- Closes the rear end of a pulling hydraulic cylinder and ties it to its pivot eye.
- Datum: the eye's pin axis, along the cylinder.
- Eye: flat face at 78 mm, threaded M27 x 2 right through to a bearing of 45 mm radius, which must not be touched.
- Barrel: Ø100 outside, end face at 88 mm, inside thread M84 x 2, 20 mm deep, with a Ø85 relief behind it to 114 mm.
- Piston: comes to 115 mm in service, and rests on this part when the rod is not pinned in.
- Pull: 195 bar on 3,770 mm², 73.5 kN, changing with every stroke.
- No oil pressure on this side. Air comes and goes through a breather in the barrel's wall, in an M14 hole from 111 to 125 mm, which must stay open.
- 400 needed a year.

The part is a double-ended screw, so I turn it from one 42CrMo4 bar.

The M27 stud is the weak point. In its thread relief, Ø24, 73.5 kN gives 73,500 / 452 = 163 MPa, repeated with each stroke, which is why I choose a quenched and tempered steel grade. That is the mean over the section: a square corner at the collar would multiply the stress and could start a fatigue crack. To lower that peak, both corners of this relief have a 1 mm radius, which the usual countersink at the mouth of the eye's thread clears. The stud is 31 mm long and ends at 47 mm, 2 mm short of the bearing.

A Ø100 collar, 10 mm thick, fills the space between eye and barrel. Both pull up against its faces, so the threads are preloaded and the joint stays square.

The M84 end reaches to 110 mm, 1 mm short of the breather's hole. That leaves the piston 5 mm free in service and gives it a solid flat face to rest on during assembly. Both threads end in a relief about 4 mm wide, so that they screw fully home. No seal is needed, as the oil is on the piston's other side.

CAD program (FreeCAD, mm):

```python
"""Cylinder bottom."""

import math

import FreeCAD as App
import Part
from FreeCAD import Vector

EYE_FLAT = 78
BARREL = (88, 462)
BARREL_RADIUS = 50

STUD = 13.5
BOTTOM_STUD = 31
RELIEF_RADIUS = 1  # in both corners of the stud's thread relief, against fatigue
PLUG_THREAD, PLUG_END = 42, BARREL[0] + 22  # M84 x 2


def line(*corners):
    """Edges in XZ through corners (r, z)."""
    return Part.makePolygon([Vector(r, 0, z) for r, z in corners]).Edges


def arc(*points):
    """An arc in XZ through three points (r, z)."""
    return Part.Arc(*[Vector(r, 0, z) for r, z in points]).toShape()


relief = STUD - 1.5
relief_start = EYE_FLAT - 4.15
centre = relief + RELIEF_RADIUS
low, high = relief_start + RELIEF_RADIUS, EYE_FLAT - RELIEF_RADIUS
diagonal = RELIEF_RADIUS * math.sqrt(0.5)

edges = line((0, EYE_FLAT - BOTTOM_STUD), (STUD - 1.5, EYE_FLAT - BOTTOM_STUD), (STUD, EYE_FLAT - BOTTOM_STUD + 1.5),
             (STUD, relief_start), (centre, relief_start))
edges.append(arc((centre, relief_start), (centre - diagonal, low - diagonal), (relief, low)))
edges += line((relief, low), (relief, high))
edges.append(arc((relief, high), (centre - diagonal, high + diagonal), (centre, EYE_FLAT)))
edges += line((centre, EYE_FLAT), (BARREL_RADIUS - 1, EYE_FLAT),
              (BARREL_RADIUS, EYE_FLAT + 1), (BARREL_RADIUS, BARREL[0]),
              (PLUG_THREAD - 1.5, BARREL[0]), (PLUG_THREAD - 1.5, BARREL[0] + 4.15), (PLUG_THREAD, BARREL[0] + 4.15),
              (PLUG_THREAD, PLUG_END - 1.5), (PLUG_THREAD - 1.5, PLUG_END),
              (0, PLUG_END), (0, EYE_FLAT - BOTTOM_STUD))

profile = Part.Face(Part.Wire(edges))
result = profile.revolve(Vector(0, 0, 0), Vector(0, 0, 1), 360)
Part.show(result)
```
